Between a robot's pan neck and its tilting cameras stands this part, 100 a year, out in the rain; x runs rearward, y up and z left from the tilt axis. An arm 26 mm wide with a 21 mm end radius, upright when the cameras look level, swings in its middle from 30° forward (cameras down) to 90° rearward (cameras straight up), on a shaft in two flanged bearings 25 × 37 × 7 behind seals 27 × 37 × 7; the arm carries 35 mm seals, and a yoke 80 mm from the axis sweeps past. The neck meets it at y −172 with a 50 mm pilot and M5 screws at ±27 mm, and a nut on a 20 mm thread clamps it with 8 kN. On the left a worm drive needs a face at z 19, with 4 mm dowels at x ±29.5, y −43; on the right an encoder head needs one at z −39. Covers close both sides, and a 3 g shock puts 185 N on the axis.

Bearing seats, gear face and neck must stay true to each other, so all are cut in one block of 6061. At 100 a year milling needs no casting tool.

The block is 90 mm wide, with a pocket from each side for drive and encoder. Walls are 5 mm thick; the floor is 14 mm, because the nut's 8 kN and the shock's moment pass through it. The load on the axis alone gives 185 N × 0.172 m = 32 N m. With the head's own mass the shock makes 3 × 18 N m = 54 N m at the spindle's shoulder, 30 mm below, where the nut's clamp holds up to 65 N m. The sides bulge to 79 mm, just inside the yoke's path.

An open slot 28 mm wide gives the arm 1 mm on either side and 2 mm below. Bosses of 24 mm radius leave 5.5 mm round the 37 mm seats. Each seat takes seal and bearing from outside, against a shoulder with a 35.5 mm bore, so the arm's 35 mm seals can pass through it.

Pocket corners are rounded for the cutter. Six M3 threads on each side hold the covers on their gaskets.

The model, in CadQuery:

```python
"""Head housing."""

import math
import cadquery as cq

TILT_Z = 985
PITCH = {1.6: 0.35, 2: 0.4, 2.5: 0.45, 3: 0.5, 4: 0.7, 5: 0.8, 6: 1, 8: 1.25}  # ISO coarse threads
CLEAR = {1.6: 1.8, 2: 2.4, 2.5: 2.9, 3: 3.4, 4: 4.5, 5: 5.5, 6: 6.6, 8: 9}  # clearance holes
LEAD_IN = 0.5
TIGHT = 0.01
NECK_Z1 = 813
HEAD_TOP_R, HEAD_BELLY, HEAD_FOOT, HEAD_CORNER = 72, (79, -55), 68, 16
HEAD_FLOOR = NECK_Z1 - TILT_Z
HEAD_HALF, HEAD_WALL, FLOOR_T, ARM_SLOT, SLOT_FLOOR = 45, 5, 14, 28, -23
SLOT_CORNER, SLOT_FLARE = 3, (-10, 76)  # the flare of the cheeks is a 45 degree cone: its centre in y, its radius at the slot
COVER_SCREWS = [(0, 66), (0, HEAD_FLOOR + 7), *[(s * x, y) for s in (-1, 1) for x, y in ((68, -8), (72, -93))]]
AXIS_BOARD = (64, 44)
MODULE = 1
WHEEL_TEETH = 60
WORM_PD = 16
WORM_Y = -(MODULE * WHEEL_TEETH + WORM_PD) / 2
CARRIER_SCREWS = [(-14, WORM_Y - 5), (14, WORM_Y - 5)]
CARRIER_DOWELS = [(-29.5, WORM_Y - 5), (29.5, WORM_Y - 5)]
DOWEL = (4, 14)
READER_R, READER_SCREW = 49.3, 14
NECK_PILOT = 50
NECK_SCREW = 27
HEAD_THREAD = (20, 1.5)
NECK_SOCKET = (9, 0.5, 4)
NECK_SOCKET_AT = (50, -124)
CHEEK_Z, BOSS_Z, BOSS_R, TILT_BORE, RIB_Y, WEB_Z0 = 19, 35.5, 24, 37 - TIGHT, -62, 14
SHOULDER_D = 35.5
SHOULDER_Z = 15
RING_Z = -39
TILT_BOARD_Y, WEB_HOLE, WEB_WINDOW = -92, (-46, -132), (68, 36)  # the window leaves room for the head's nut and its spanner
VENT, VENT_AT = (6, 0.75, 10, 4.5), (46, -37)  # membrane vent under the head's floor: thread, pitch, flats, height
SPIRAL_R = 45
CLIP_REACH = 10
CLIP_AT = SPIRAL_R - CLIP_REACH, -50
SIDES = (-1, 1)


def polar(radius, angle):
    return radius * math.cos(math.radians(angle)), radius * math.sin(math.radians(angle))


def grid(x, y):
    return [(i * x, j * y) for i in SIDES for j in SIDES]


def board_holes(size):
    """In the corners, or at both ends of a narrow board."""
    return grid(size[0] / 2 - 4, size[1] / 2 - 4) if size[1] > 30 else [(side * (size[0] / 2 - 4), 0) for side in SIDES]


def blind_hole(places, d, depth, drill, drill_depth):
    """A hole with a deeper drilled one at its bottom, that ends in a 140 degree point, down from places."""
    point = drill / 2 * math.tan(math.radians(20))
    profile = [
        (0, 0),
        (d / 2, 0),
        (d / 2, -depth),
        (drill / 2, -depth),
        (drill / 2, -drill_depth),
        (0, -drill_depth - point),
    ]
    tool = cq.Workplane("XZ").polyline(profile).close().revolve(360, (0, 0), (0, 1)).val()
    return places.eachpoint(lambda loc: tool.moved(loc), True)


def through_hole(places, d, depth):
    return places.circle(d / 2).extrude(-depth)


def tapped_hole(places, d, depth):
    """A blind thread; its tap drill goes three pitches deeper."""
    return blind_hole(places, d, depth, round(d - PITCH[d], 1), depth + 3 * PITCH[d])


def head_outline(inset=0, foot=0):
    """The side view of the head housing, drawn in by inset, and by foot from below."""
    (belly, belly_y), top, floor = HEAD_BELLY, HEAD_TOP_R - inset, HEAD_FLOOR + foot
    (x, y), heel = polar(top, 12), HEAD_FOOT - inset + foot / 8
    sides = []
    for side in SIDES:
        waist = cq.Vector(side * (belly - inset), belly_y, 0)
        flank = cq.Edge.makeTangentArc(cq.Vector(side * x, y, 0), cq.Vector(side * y, -x, 0), waist)
        sides.append([flank, cq.Edge.makeTangentArc(waist, flank.tangentAt(1), cq.Vector(side * heel, floor, 0))])
    left, right = sides
    crown = cq.Edge.makeThreePointArc(cq.Vector(x, y, 0), cq.Vector(0, top, 0), cq.Vector(-x, y, 0))
    base = cq.Edge.makeLine(cq.Vector(-heel, floor, 0), cq.Vector(heel, floor, 0))
    outline = cq.Wire.assembleEdges([crown, *left, base, *right[::-1]])
    return cq.Sketch().face(outline).vertices("<Y").fillet(HEAD_CORNER).reset()


def head_pocket():
    """The room in the head housing, round the bosses of the cover screws."""
    return (
        head_outline(HEAD_WALL, FLOOR_T)
        .push(COVER_SCREWS)
        .circle(6.5, mode="s")
        .reset()
        .clean()
        .vertices()
        .filter(lambda v: min(math.dist((v.X, v.Y), p) for p in COVER_SCREWS) < 7)
        .fillet(8.5)
        .reset()
    )


def slot_flare():
    """The bevel on both cheeks of the arm's slot: widest at the crown, it runs out above the axis."""
    (centre, radius), half = SLOT_FLARE, ARM_SLOT / 2
    return (
        cq.Workplane("XZ", origin=(0, centre, 0))
        .polyline([(radius, -half), (radius + 9, -half - 9), (radius + 9, half + 9), (radius, half)])
        .close()
        .revolve(150, (0, 0), (0, 1))
        .rotate((0, centre, 0), (0, centre, 1), 15)
    )


def level(z):
    return cq.Workplane("XY", origin=(0, 0, z))


def make_head_housing():
    housing = level(0).placeSketch(head_outline()).extrude(HEAD_HALF, both=True)
    housing = housing.cut(level(CHEEK_Z).placeSketch(head_pocket()).extrude(HEAD_HALF))  # left: the worm drive
    housing = housing.cut(level(RING_Z).placeSketch(head_pocket()).extrude(-HEAD_HALF))  # right: the encoder
    for top, floor in ((READER_R - 7, -CHEEK_Z), (RIB_Y, WEB_Z0)):  # down to the cheek, and to the web for the board
        step = (
            head_pocket()
            .push([(0, top - 150)])
            .rect(200, 300, mode="i")
            .reset()
            .clean()
            .vertices(">Y")
            .fillet(8.5)
            .reset()
        )
        housing = housing.cut(level(floor).placeSketch(step).extrude(RING_Z - floor))
    housing = housing.union(level(0).circle(BOSS_R).extrude(BOSS_Z, both=True))

    slot = (
        cq.Workplane("XY")
        .box(200, 200, ARM_SLOT, centered=(True, False, True))
        .edges("|X")
        .fillet(SLOT_CORNER)
        .translate((0, SLOT_FLOOR, 0))
    )
    housing = housing.cut(slot).cut(slot_flare())

    # from each side a seal 27 x 37 x 7 against its shoulder, then a bearing up to its flange
    seat = [
        (SHOULDER_D / 2, SHOULDER_Z),
        (TILT_BORE / 2, SHOULDER_Z),
        (TILT_BORE / 2, BOSS_Z - LEAD_IN),
        (TILT_BORE / 2 + LEAD_IN, BOSS_Z),
        (0, BOSS_Z),
    ]
    bore = cq.Workplane("XZ").polyline([(r, -z) for r, z in seat[::-1]] + seat).close().revolve(360, (0, 0), (0, 1))
    housing = housing.cut(bore)

    dowels = level(CHEEK_Z).pushPoints(CARRIER_DOWELS)
    housing = housing.cut(blind_hole(dowels, DOWEL[0] - TIGHT, DOWEL[1] / 2, DOWEL[0] - 0.2, DOWEL[1] / 2 + 1))
    for face in (level(HEAD_HALF), cq.Workplane("back", origin=(0, 0, -HEAD_HALF))):
        housing = housing.cut(tapped_hole(face.pushPoints(COVER_SCREWS), 3, 9))
    reader = cq.Workplane("back", origin=(0, READER_R, RING_Z)).pushPoints([(side * READER_SCREW, 0) for side in SIDES])
    housing = housing.cut(tapped_hole(reader, 3, 8))
    housing = housing.cut(
        through_hole(level(CHEEK_Z).pushPoints(CARRIER_SCREWS), CLEAR[5] + 0.5, 2 * CHEEK_Z)  # room to set the mesh
    )

    web = CHEEK_Z - WEB_Z0
    board = cq.Workplane("XY", origin=(0, TILT_BOARD_Y, CHEEK_Z)).pushPoints(board_holes(AXIS_BOARD))
    housing = housing.cut(through_hole(board, 3, web))
    housing = housing.cut(through_hole(level(CHEEK_Z).pushPoints([WEB_HOLE]), 12, web))
    housing = housing.cut(through_hole(level(CHEEK_Z).pushPoints([NECK_SOCKET_AT]), NECK_SOCKET[0] + 0.1, web))
    window = (
        cq.Workplane("XY")
        .box(*WEB_WINDOW, web, centered=(True, False, False))
        .edges("|Z")
        .fillet(8.5)
        .translate((0, HEAD_FLOOR + FLOOR_T, WEB_Z0))
    )
    housing = housing.cut(window)

    clip = cq.Workplane("back", origin=(*CLIP_AT, -CHEEK_Z)).pushPoints([(0, 0)])
    housing = housing.cut(tapped_hole(clip, 4, 8))

    def underside():
        return cq.Workplane("XZ", origin=(0, HEAD_FLOOR, 0))

    housing = housing.cut(through_hole(underside().pushPoints([VENT_AT]), VENT[0], FLOOR_T + 1))
    housing = housing.cut(through_hole(underside(), NECK_PILOT, 3))
    housing = housing.cut(through_hole(underside(), HEAD_THREAD[0] + 1, FLOOR_T))
    housing = housing.cut(through_hole(underside().pushPoints(grid(NECK_SCREW, NECK_SCREW)), 5, FLOOR_T))
    return housing


result = make_head_housing()
```
